The round head of a swivelling shoulder link has six open 18 mm lightening holes in its top, centred 26.5 mm from the swivel axis, and needs a lid over them. From that axis, a bush flange of 32 mm diameter stands 3 mm proud of the top, a 10 mm stop dowel rises 24 mm out, and the head's rim, 42 mm in radius, has a 4 mm bevel. A fixed beam passes 5 mm above the head as it turns 30° each way; the lid carries no load, is seen from outside, and two are wanted a year.

The lid only has to close holes and stay clear of what turns above it. I cut it by laser from 2 mm 5052 sheet, which leaves 3 mm under the beam and is stiff enough to lie flat over 18 mm openings.

The holes reach from 17.5 to 35.5 mm out. An outside radius of 38 mm covers them with 2.5 mm to spare and ends where the bevel begins. The bore's radius is 16.3 mm, which clears the bush flange by 0.3 mm and still leaves a narrow land inside the holes. A 10.6 mm hole lets the dowel through and also keeps the lid from turning.

Glue holds it, since nothing pulls on it and screws would need threads between the holes. Tumbling takes the laser's edge off and leaves the metal bright.

CAD program (build123d, mm):

```python
"""Swivel plate. The bright lid on the link's head."""

from typing import NamedTuple
from build123d import *

PIPE_THREAD = 9.73  # G1/8, ISO 228
PITCH = {3: 0.5, 4: 0.7, 5: 0.8, 6: 1, 8: 1.25, 10: 1.5, 12: 1.75, PIPE_THREAD: 0.907}
BUSH_FLANGE = 32
DOWN, UP = (0, 0, -1), (0, 0, 1)


class Bore(NamedTuple):
    """A hole from its mouth: drilled, flat-bottomed, tapped, reamed, bored, laser-cut or only sunk; a blind tapped one is drilled on by three pitches."""

    at: tuple
    d: float
    depth: float
    how: str = "drill"
    along: tuple = DOWN
    blind: bool = False
    sink: float = 0

    @property
    def drilled(self):
        return self.depth + (3 * PITCH[self.d] if self.blind and self.how == "tap" else 0)

    @property
    def core(self):
        return round(self.d - PITCH[self.d] + 0.001, 1)


def facing(point, way, x_dir=None):
    """A frame whose z points that way."""
    return Plane(origin=point, x_dir=x_dir, z_dir=way).location


SWIVEL_PLATE_R, SWIVEL_PLATE_T = 38, 2
SWIVEL_STOP_R = 24
SWIVEL_SLOT = 10.6


def cut_holes(holes):
    cutters = []
    for hole in holes:
        top = max(hole.d, hole.sink) / 2
        section = [(0, -0.5), (top, -0.5), *[(top, 0), (hole.d / 2, top - hole.d / 2)] * bool(hole.sink), (hole.d / 2, hole.depth)]
        if hole.drilled > hole.depth:
            section += [(hole.core / 2, hole.depth), (hole.core / 2, hole.drilled)]
        cutters.append(facing(hole.at, hole.along) * Solid.revolve(polygon([*section, (0, hole.drilled)], Plane.XZ), 360, Axis.Z))
    if cutters:
        add(cutters, mode=Mode.SUBTRACT)


def polygon(points, plane=Plane.XY):
    face = Face(Wire.make_polygon([plane.from_local_coords(p) for p in points]))
    return face if face.normal_at().dot(plane.z_dir) > 0 else -face


def ring_outline(outside, inside):
    with BuildSketch() as outline:
        Circle(outside)
        Circle(inside, mode=Mode.SUBTRACT)
    return outline.face()


outline = ring_outline(SWIVEL_PLATE_R, BUSH_FLANGE / 2 + 0.3)
low = 0
thickness = SWIVEL_PLATE_T
holes = [Bore((SWIVEL_STOP_R, 0, SWIVEL_PLATE_T), SWIVEL_SLOT, SWIVEL_PLATE_T, "cut")]

with BuildPart() as piece:
    extrude(Pos(0, 0, low) * outline, thickness, UP)
    cut_holes(holes)

result = piece.part
```
